Between a gearhead and a lead screw sits an Oldham coupling; this is its middle piece. It must pass 273 mN m while the two shafts are up to 0.3 mm out of line in any direction.

Take the upper face of the driving hub's flange as z = 0. The stainless hub has a tongue along x, 4.97 wide and 1.4 high, cut from a 10 mm round. The stainless screw ends in a bell of 15.4 bore. Its crown runs from z = 1.7 to 3.0, but may stand up to 0.3 higher or lower as the parts stack up, and has two slots along y, 2.5 wide, open from radius 4.3 outward. Your piece is trapped between hub and crown, and slides in both, greased. The screw turns slowly, about one turn a second. Yearly need: 18.

Two stainless neighbours ask for a different metal between them, so the slider is phosphor bronze. It is a disc 14.6 across, which leaves 0.4 mm to the bell all round, more than the misalignment.

A window 5 mm wide fits the tongue. It is 11.4 long with 1 mm corners, so its straight sides reach 4.7 from the centre. The tongue's corners lie at 4.34, and can move 0.36 before they meet a round corner.

Two lugs, 2.47 wide, stand 1.3 above the 1.4 mm disc and enter the crown by 1 mm, or by 0.7 mm where it stands highest. At a mean radius of 6 each then carries 273 / 12 = 23 N on about 1.8 mm², or 13 MPa, which greased bronze takes at this speed. Where the crown stands lowest, it comes down to z = 1.4 and leaves no gap over the disc, so the disc may be up to 0.05 mm thinner than drawn, but never thicker.

It is turned on the bar. Lugs and window are milled there in one set-up, which keeps them square to each other, and the piece is then parted off.

The model, in CadQuery:

```python
"""Coupling slider. It slides along the hub's tongue, and across that by its lugs in the slots of the screw's crown."""

import cadquery as cq

SIDES = (1, -1)
SLIP = 0.03
EDGE = 0.3  # lead-in chamfers
TONGUE_W = 5
SLIDER_D, SLIDER_T, DRIVE_LUG_W, DRIVE_LUG_R, DRIVE_LUG_H = 14.6, 1.4, 2.5, 4.6, 1.3
SLIDER_WINDOW_L = 11.4  # its straight flanks carry the tongue's corners through the whole float, clear of its own round corners


def slider_window():
    return (
        cq.Workplane("XY")
        .rect(SLIDER_WINDOW_L, TONGUE_W)
        .extrude(SLIDER_T)
        .edges("|Z")
        .fillet(1)
    )


def slider_lugs():
    """The lugs on their plate, all running out past the slider's rim."""
    return (
        cq.Workplane("XY")
        .rect(2 * SLIDER_D, 2 * SLIDER_D)
        .extrude(SLIDER_T)
        .pushPoints([(0, side * (DRIVE_LUG_R + SLIDER_D / 2)) for side in SIDES])
        .rect(DRIVE_LUG_W - SLIP, SLIDER_D)
        .extrude(top)
    )


top = SLIDER_T + DRIVE_LUG_H
slider = (
    cq.Workplane("XY")
    .circle(SLIDER_D / 2)
    .extrude(top)
    .faces(">Z")
    .edges()
    .chamfer(EDGE)
    .intersect(slider_lugs())
    .cut(slider_window())
)

result = slider
```
